- Carries one half of a fan's finger guard; two legs to a fan, 200,000 a year.
- Datum: fan axis at the inlet face; mm.
- Five wire rings, 1.6 thick, with radii 8, 15.4, 22.8, 30.2 and 37.6, centred 3.2 in front of the face. The leg is welded across their front, set in by 0.3.
- Two 5 mm screws at 35.75 to one side, and 35.75 above and below the axis, hold the leg. Round each screw there is a 1.6 high gap between the fan's face and a pad; the pad begins 4.75 from the screw's centre.
- The second leg serves the other two screws. The middle of the guard must not let a 12 mm finger through.
- Warm indoor air, in view.

A single run of 1.6 mm low-carbon steel wire does it: it fills the clamping gap exactly, welds well to the rings and is chromed after welding.

The leg is a V whose arms follow two diagonals, so each crosses all five rings. Its apex is bent to 7 mm radius and passes 2.9 mm from the axis. With the second leg opposite, the wires there are about 4 mm apart, and the innermost ring needs no filling.

Outside the last ring each arm cranks down 3.7 mm, through two 45° bends, to lie on the fan's face. The crank is finished 0.3 mm before the pad begins. The end then curls through 300° into an eye, 5.6 mm inside, which takes the 5 mm screw. No bend is tighter than 1.7 mm at the wire's centre, so it doesn't crack.

CAD program (CadQuery, mm):

```python
"""Guard leg. A V of wire on two diagonals, cranked down to an eye at each end."""

from math import acos, cos, degrees, radians, sin, sqrt
import cadquery as cq

HOLE_PITCH = 71.5
WIRE = 1.6
RING_Z = -3.2
WELD_SET, APEX_R, EYE_R, EYE_ARC, NECK_R, CRANK_R, CRANK_ANGLE = 0.3, 7, 3.6, 300, 1.7, 2, 45
LEG_Z = RING_Z - WIRE + WELD_SET
NECK_ANGLE = degrees(acos(NECK_R / (NECK_R + EYE_R)))
CRANK_SLOPE = (-WIRE / 2 - LEG_Z - 2 * CRANK_R * (1 - cos(radians(CRANK_ANGLE)))) / sin(radians(CRANK_ANGLE))
LEG_RUN = (HOLE_PITCH / sqrt(2) - APEX_R - (NECK_R + EYE_R) * sin(radians(NECK_ANGLE))
           - 2 * CRANK_R * sin(radians(CRANK_ANGLE)) - CRANK_SLOPE * cos(radians(CRANK_ANGLE)))


def leg_path():
    """Half of a guard leg, outward from its apex: straight lengths, and bends by angle, radius and way."""
    moves = [(45, APEX_R, "in"), LEG_RUN, (CRANK_ANGLE, CRANK_R, "aft"), CRANK_SLOPE, (CRANK_ANGLE, CRANK_R, "fore"),
             (NECK_ANGLE, NECK_R, "in"), (EYE_ARC, EYE_R, "out")]
    point, heading, edges = cq.Vector(APEX_R * (sqrt(2) - 1), 0, LEG_Z), cq.Vector(0, 1, 0), []
    for move in moves:
        if isinstance(move, tuple):
            angle, radius, way = radians(move[0]), move[1], move[2]
            side = heading.cross(cq.Vector(0, 0, 1)).normalized()
            inward = {"in": side, "out": side * -1, "aft": side.cross(heading), "fore": heading.cross(side)}[way]
            middle, end = (point + heading * (radius * sin(a)) + inward * (radius * (1 - cos(a)))
                           for a in (angle / 2, angle))
            edges.append(cq.Edge.makeThreePointArc(point, middle, end))
            heading = heading * cos(angle) + inward * sin(angle)
        else:
            end = point + heading * move
            edges.append(cq.Edge.makeLine(point, end))
        point = end
    return cq.Wire.assembleEdges(edges)


leg = (
    cq.Workplane("ZX", origin=(APEX_R * (sqrt(2) - 1), 0, LEG_Z))
    .circle(WIRE / 2)
    .sweep(leg_path(), transition="transformed")
    .mirror("XZ", union=True)
)

result = leg
```
